Housing for a frameless servo motor behind a robot joint's reducer.

- Datum: front face z = 0, positive to the rear, on the motor axis.
- Front: a bearing shield with a spigot of 69.96 mm, 2 mm long. Four M3 screws on an 83.5 mm circle pass to the reducer.
- Stator: 69.96 mm outside, from z = 3 to 27, bonded in.
- Rear bearing: 37 x 7 mm, from z = 33. It must float on a 0.8 mm wave washer that pushes with 60 N.
- Brake: 75 mm across, seated at z = 42, three M3 screws on a 62 mm circle.
- Three motor leads leave at z = 30, 20° apart, in bushes 4.8 mm across and 4 mm long. They are 2.6 mm thick and run back outside, within 90 mm.
- The whole unit passes a 90.04 mm bore.
- Torque 1.8 N m; the motor's heat must get out.
- 120 a year.

Stator, shield and bearing must share one axis, and heat must leave through the wall. Turned 6061 serves both. The 70 mm bore and the 37.02 mm bearing seat are both open to the front, so one chucking cuts them together.

The bore takes the shield's spigot and then the stator, which stops on a step at z = 27. Behind it the bore narrows to 67 mm. That leaves a 4 mm wall where the leads pass, the length of their bushes.

The floor is 9 mm thick. Its seat is 7.8 mm deep for bearing plus washer, and a lip with a 34 mm opening backs the washer. Three M3 threads through the floor hold the brake.

The barrel is 75 mm outside, which leaves a 7.5 mm ring for the leads. The front flange is 89.5 mm across and 4 mm thick. It passes the bore, and its screw heads clear the barrel by 1.5 mm.

CAD program (FreeCAD, mm):

```python
"""Motor can 25. The outer ring of the rear bearing floats in its seat, against a wave washer.
Here z = 0 is the output face of the joint: the can's front face lies on z = -49, and its rear on z = -91."""

import FreeCAD as App
import Part
from FreeCAD import Vector
import math

CLEAR = {2: 2.4, 2.5: 2.9, 3: 3.4, 4: 4.5, 5: 5.5, 6: 6.6, 8: 9, 10: 11}
HEAD = {2: 3.8, 2.5: 4.5, 3: 5.5, 4: 7, 5: 8.5, 6: 10, 8: 13, 10: 16}  # ISO 4762
BALL_BEARINGS = {"6801": (12, 21, 5, 14.9), "6804": (20, 32, 7, 23.8), "6805": (25, 37, 7, 28.8), "6001": (12, 28, 8, 17.1)}  # bore, outside, width, inner ring
LEAD_IN = 0.5
BEARING_PLAY, WAVE_WASHER = 0.02, 0.8  # seat H7 of a rotor bearing, and the fitted height of the spring behind the rear one


def circle_of(pcd, count, start=0):
    return [(pcd / 2 * math.cos(a), pcd / 2 * math.sin(a)) for a in (math.radians(start + 360 * k / count) for k in range(count))]


RIGHT = Vector(1, 0, 0)
UP = Vector(0, 0, 1)
PHASES = (-20, 0, 20)  # angles at which the three leads leave a can

body_d, length, bearing = 90, 40, "6805"
stator_d, stator_l, small = 70, 24, 3

_, seat_d, width, _ = BALL_BEARINGS[bearing]
can_face = -length - width - 2
stator_back = can_face - 3 - stator_l
can_floor = stator_back - 6
can_back = can_floor - width - 2
can_d, can_pcd, brake_pcd = stator_d + 5, body_d - HEAD[small] - 1, stator_d - 8
lead_z = stator_back - 3
can_screws, brake_screws = circle_of(can_pcd, 4, 45), circle_of(brake_pcd, 3, 60)

LEAD_BUSH = (3.8, 4.8, 4)  # bore, outside, length; one for each lead of a stator


def holes(z, points, d, depth):
    """Cylinders that go down from z."""
    return [Part.makeCylinder(d / 2, depth, Vector(x, y, z - depth)) for x, y in points]


def turned(profile):
    """A revolve of corners (diameter, z) or (diameter, z, chamfer)."""
    corners = []
    for before, p, after in zip([profile[-1], *profile], profile, [*profile[1:], profile[0]]):
        here = Vector(p[0] / 2, 0, p[1])
        if len(p) > 2:
            for q in (before, after):
                way = (Vector(q[0] / 2, 0, q[1]) - here).normalize()
                corners.append(here + way * p[2])
        else:
            corners.append(here)
    face = Part.Face(Part.makePolygon([*corners, corners[0]]))
    return face.revolve(Vector(0, 0, 0), UP, 360)


lip, seat, seat_end = seat_d - 3, seat_d + BEARING_PLAY, can_floor - width - WAVE_WASHER
can = turned([
    (stator_d, can_face, LEAD_IN),
    (body_d - 0.5, can_face),
    (body_d - 0.5, can_face - 4),
    (can_d, can_face - 4),
    (can_d, can_back, LEAD_IN),
    (lip, can_back),
    (lip, seat_end),
    (seat, seat_end),
    (seat, can_floor, LEAD_IN),
    (stator_d - 3, can_floor),
    (stator_d - 3, stator_back),
    (stator_d, stator_back),
])

cutters = holes(can_face, can_screws, CLEAR[small], 4)
cutters += holes(can_floor, brake_screws, small, width + 2)
for angle in PHASES:
    out = App.Rotation(UP, angle).multVec(RIGHT)
    cutters.append(Part.makeCylinder(LEAD_BUSH[1] / 2, 6, out * (can_d / 2) + UP * lead_z, out * -1))

result = can.cut(cutters)
Part.show(result)
```
